The mechanism of a left prosthetic hand needs a skin that gives it the form of a medium adult hand and keeps out rain. Heights count from the top of its base plate, whose rim is 2.5 mm thick and about 56 × 44 mm. Index and middle finger swing 53.5 degrees about an axis 57 mm up and 14 mm behind the centre; the thumb swings 73 degrees about one 52.5 mm up and 31 mm in front. Their tips carry pads 10 mm thick, and a 2 mm wire reaches into the ring and little fingers. Below the plate the wrist bends 86 degrees back. The small motors should not have to fight the skin. The workshop takes it off for repairs; 300 a year.

It has to bend with the digits and stretch over the plate at every repair, so it is one piece of soft silicone. The wall is 2.2 mm, thin enough to fold at the knuckles and the thumb's root. From about the plate's top down, the cuff thickens to 3.4 mm at its edge, because it grips the rim and is the only seal.

At the back the cuff's edge rises by about 4 mm, out of the way of the wrist when it bends back. The four fingers are hollow and fused at their roots, and a web joins index finger and thumb. The inside follows the outside at the wall's distance, so the rubber is even. It is pressed in a mould of four outer pieces round a core; the skin is soft enough to be stripped off that core.

The model, in build123d:

```python
"""Shell. The soft skin: one moulding that bends at the knuckles and at the thumb's root.
The top of the base plate is at z = 92, its centre at x = y = 0; +x points toward the palm, +y toward the little finger."""

import math
from collections import Counter
from functools import cache
from build123d import *

SHELL_WALL, CUFF_WALL = 2.2, 3.4
PALM_MARKS = (0, 5, 11, 13, 17, 20, 24, 26, 28, 32)
PALM = [
    (84.5, (-15, -26), (-25, -2), (-14, 26), (-2, 30), (15.5, 22), (21.5, 9), (22, -8), (19, -17), (13, -25), (-4, -30)),
    (92, (-15.5, -26.5), (-25.3, -2), (-14, 26.5), (-2, 30.5), (16, 22.5), (23, 9), (24, -8), (21, -17), (14, -25.5), (-4, -30.5)),
    (102, (-17.5, -27), (-25.3, -2), (-15, 28), (-2, 32), (16, 24), (24, 10), (27, -6), (25, -16), (18, -25.5), (-4, -32)),
    (112, (-19, -27), (-25.3, -1), (-16, 31), (-2, 35.5), (15, 26), (24, 11), (32, -3), (31.5, -14), (25, -25), (-3, -33.5)),
    (123, (-20.4, -26), (-26, 0), (-16.5, 34), (-2, 39), (14, 27.5), (22, 13), (35.5, 1.5), (38.3, -11), (32, -24), (-3, -34)),
    (135, (-22, -26), (-27.8, 0), (-16.5, 37), (-1, 41), (12.8, 27), (18.8, 13.8), (38, 4.5), (44, -9), (38, -23), (0, -33)),
]
CUFF_RISE = ((-25.5, 4.4), (-22, 1.8), (-16, 0), (15, 0), (23, 1))  # the rim's rise along x; it clears the wrist at the back
INDEX = ([(-27.2, 147, 6, 151.8, -19, 12.3), (-26.8, 159, 0, 160, -19.3, 11), (-24, 169, -3, 167.5, -19.5, 9.5), (-20, 177.5, 0, 175, -19.5, 9.3), (-17, 185.5, 0.8, 181.5, -19.5, 9.2),
          (-14, 193, 1.8, 185, -19.5, 9.4), (-8.5, 198.5, 6.2, 189, -19.3, 8.9), (-2.5, 204.5, 9.8, 194.5, -19, 8.6), (4, 210, 12, 198.3, -19, 8.4), (11, 213.5, 18.5, 201.3, -19, 8.2),
          (17.5, 217, 24, 206, -19, 7.8), (22.5, 220, 27.8, 212.5, -19, 6.2)], (27.8, 219))
MIDDLE = ([(-29.4, 147, 8.3, 151.8, 1, 10), (-28, 159.5, 2.5, 160.5, 1, 10), (-24, 170, -2.5, 168, 1, 9), (-20, 178.5, 0, 175.5, 1, 9.2), (-17, 186, 1.2, 182, 1, 9.2),
           (-13.5, 193.5, 2.5, 185, 1, 9.4), (-8, 199, 7.3, 189, 1, 8.9), (-2, 205, 10.8, 193.7, 1, 8.6), (4.5, 210, 13.3, 196.3, 1, 8.5), (11.3, 214, 20, 199, 1, 8.4),
           (17.8, 217.1, 25.7, 203.5, 1, 8), (23, 218, 29.3, 210, 1, 6.3)], (28.8, 216))
RING = ([(-26.5, 146, 8.2, 148.5, 20, 9), (-24.5, 157.5, 3, 158, 20, 9), (-20.5, 168, 0.7, 165, 20, 8.2), (-15.5, 177.5, 3.5, 172.5, 20.3, 8.4), (-10.5, 187, 6.5, 178, 20.5, 8.6),
         (-3.5, 193.5, 10.5, 184, 20.5, 8.2), (3.5, 199, 15, 188.5, 20.5, 7.9), (9.5, 203.5, 19.8, 195, 20.5, 7.6), (15, 207, 22.6, 201.5, 20.5, 6)], (21.5, 207.5))
LITTLE = ([(-21, 145, 4.5, 146, 35, 7.5), (-17.5, 154.5, 4.8, 153, 35.5, 7.3), (-12, 163, 6.3, 158.5, 36, 6.5), (-5.5, 171, 10.5, 165, 36.7, 7), (0, 177.5, 13.5, 171.5, 37.3, 7),
           (6.5, 183.8, 17.9, 177.5, 37.5, 6.7), (12.2, 189.8, 21.2, 184, 37.5, 5.7)], (19.4, 192.4))
THUMB = ([(46.5, 141.5, 26.6, 153.8, -9, 16.5), (50.2, 152, 34.3, 160.9, -9, 13), (53.7, 161, 38.3, 168.5, -9, 11.2), (57.5, 167.5, 40.5, 175, -9, 11), (60, 175, 43.4, 181.8, -9, 10.5),
          (62.7, 181.5, 47.2, 188.2, -9, 9.8), (65.3, 187, 53.5, 193, -9, 7.5)], (64, 193.3))
WEB = [(16, -28.5, 144), (15, -21, 149.2), (15, -12, 150.8), (15, -2, 150), (17, 9, 145.5)]  # the saddle between index finger and thumb


def digit_point(row, u, v):
    """A point of a digit's section: u from its back (-1) to its gripping side (1), v across."""
    x0, z0, x1, z1, y, half = row
    return Vector((x0 + x1 + u * (x1 - x0)) / 2, y + v * half, (z0 + z1 + u * (z1 - z0)) / 2)


def palm_ring(row, count=34):
    """Points round a level section, evenly spaced between its marks."""
    z, *marks = row
    curve = Edge.make_spline([(x, y, z) for x, y in marks], periodic=True)
    at = [0, *(curve.param_at_point((x, y, z)) for x, y in marks[1:]), 1]
    spans = zip(PALM_MARKS, (*PALM_MARKS[1:], count), at, at[1:])
    return [curve @ (a + (b - a) * k / (j - i)) for i, j, a, b in spans for k in range(j - i)]


def between(table, x):
    """A table of (x, value) read at x."""
    for (x0, a), (x1, b) in zip(table, table[1:]):
        if x <= x1:
            return a + (b - a) * max(x - x0, 0) / (x1 - x0)
    return table[-1][1]


def shell_net():
    """The net of quadrilaterals that the shell's surface passes through: points by name, and meshes of four names."""
    points, quads = {}, []

    def tube(lower, upper):
        quads.extend((lower[k - 1], upper[k - 1], upper[k], lower[k]) for k in range(len(lower)))

    def patch(grid):
        quads.extend((a[j], b[j], b[j + 1], a[j + 1]) for a, b in zip(grid, grid[1:]) for j in range(len(a) - 1))

    def named(name, point):
        points[name] = point
        return name

    def rim(grid):
        return [*grid[0], grid[1][-1], *grid[2][::-1], grid[1][0]]

    def digit(name, rows, tip, cells, fused=0, ends=(True, True)):
        """A digit as grids of 3 x (cells + 1) names, one a section; its first sections are fused with its neighbours'."""
        grids = []
        for k, row in enumerate(rows):
            grid = [[(name, k, i, j) for j in range(cells + 1)] for i in range(3)]
            for step, key in enumerate(rim(grid)):
                turn = 2 * math.pi * (step - cells / 2) / (2 * cells + 4)
                u, v = -math.cos(turn), math.sin(turn)
                if k <= fused and fused and abs(u) > 0.1 and abs(v) > 0.1:
                    u *= 1 if ends[v > 0] else 1.38 if k < fused else 1.15
                points[key] = digit_point(row, u, v)
            grids.append(grid)
        for a, b in zip(grids[fused:], grids[fused + 1:]):
            tube(rim(a), rim(b))
        middle = digit_point(rows[-1], 0, 0)
        for j in range(1, cells):
            v = 2 * j / cells - 1
            points[grids[-1][1][j]] = digit_point(rows[-1], 0, 1.1 * v) + (Vector(tip[0], middle.Y, tip[1]) - middle) * (1 - 0.8 * v * v)
        patch(grids[-1])
        return grids

    fingers = [digit(n, *d, 2, 2, (n == "index", n == "little")) for n, d in (("index", INDEX), ("middle", MIDDLE), ("ring", RING), ("little", LITTLE))]
    knuckles = [[[key for f in fingers for key in f[k][i]] for i in range(3)] for k in range(3)]
    tube(rim(knuckles[0]), rim(knuckles[1]))
    tube(rim(knuckles[1]), rim(knuckles[2]))
    for a, b in zip(fingers, fingers[1:]):
        patch([[a[2][i][2], b[2][i][0]] for i in range(3)])
        for key in (a[2][1][2], b[2][1][0]):
            points[key] += Vector(0, 0, 2.5)
    rows, tip = THUMB
    thumb = digit("thumb", [(*r[2:4], *r[:2], *r[4:]) for r in rows], tip, 4)[0]
    web = [named(("web", j), Vector(p)) for j, p in enumerate(WEB)]
    back, side, palm = knuckles[0]
    patch([palm[:5], web, thumb[0]])
    top = [*back, side[-1], *palm[:3:-1], web[4], thumb[0][4], thumb[1][4], *thumb[2][::-1], thumb[1][0], thumb[0][0], web[0], palm[0], side[0]]
    rings = [[named(("palm", k, j), p + Vector(0, 0, between(CUFF_RISE, p.X) * (1, 0.4, 0)[min(k, 2)])) for j, p in enumerate(palm_ring(row))] for k, row in enumerate(PALM)]
    for a, b in zip(rings, [*rings[1:], top]):
        tube(a, b)
    return {key: points[key] for q in quads for key in q}, quads, rings[0]


def patch_nets(points, quads, cuff):
    """The 4 x 4 poles of each quadrilateral's patch (a subdivision surface), and the surface's point at each net point."""
    corners = [q[k:] + q[:k] for q in quads for k in range(4)]
    count = Counter(c[0] for c in corners)
    inner, edge, knot = {}, {}, {}
    for v, a, d, b in corners:
        n = 4 if v in cuff else count[v]
        inner[v, a] = pole = (points[v] * n + (points[a] + points[b]) * 2 + points[d]) / (n + 5)
        knot[v] = knot.get(v, Vector()) + pole / n
        for w in (a, b):
            edge[v, w] = edge.get((v, w), Vector()) + pole / 2
    for k, v in enumerate(cuff):
        for w in (cuff[k - 1], cuff[(k + 1) % len(cuff)]):
            edge[v, w] = (points[v] * 2 + points[w]) / 3
        knot[v] = (edge[v, cuff[k - 1]] + edge[v, w]) / 2
    nets = [[[knot[a], edge[a, d], edge[d, a], knot[d]], [edge[a, b], inner[a, b], inner[d, a], edge[d, c]],
             [edge[b, a], inner[b, c], inner[c, d], edge[c, d]], [knot[b], edge[b, c], edge[c, b], knot[c]]] for a, b, c, d in quads]
    return nets, knot, edge


def faired(wanted, quads, cuff, passes):
    """Patches drawn toward the wanted points; few passes keep the surface fair."""
    points = dict(wanted)
    for _ in range(passes):
        knot = patch_nets(points, quads, cuff)[1]
        points = {v: p + wanted[v] - knot[v] for v, p in points.items()}
    return patch_nets(points, quads, cuff)


@cache
def shell_bodies():
    """The hand's outer form and the room inside it, each as faces and the poles of its rim."""
    wanted, quads, cuff = shell_net()
    outer, knot, edge = faired(wanted, quads, cuff, 4)
    normal = {}
    for v, a, _, b in (q[k:] + q[:k] for q in quads for k in range(4)):
        normal[v] = normal.get(v, Vector()) + (edge[v, a] - knot[v]).cross(edge[v, b] - knot[v]).normalized()
    inside = {v: p - (Vector(normal[v].X, normal[v].Y, 0).normalized() * CUFF_WALL if v in cuff else normal[v].normalized() * SHELL_WALL) for v, p in knot.items()}
    return [([Face.make_bezier_surface(net) for net in nets], [[k[a], e[a, b], e[b, a], k[b]] for a, b in zip(cuff, [*cuff[1:], cuff[0]])])
            for nets, k, e in ((outer, knot, edge), faired(inside, quads, cuff, 10))]


(outer, outer_rim), (inner, inner_rim) = shell_bodies()
with BuildPart() as shell:
    rim = [Face.make_bezier_surface([a, b]) for a, b in zip(outer_rim, inner_rim)]
    add(Solid(Shell([*outer, *inner, *rim])).fix(), clean=False)

result = shell.part
```
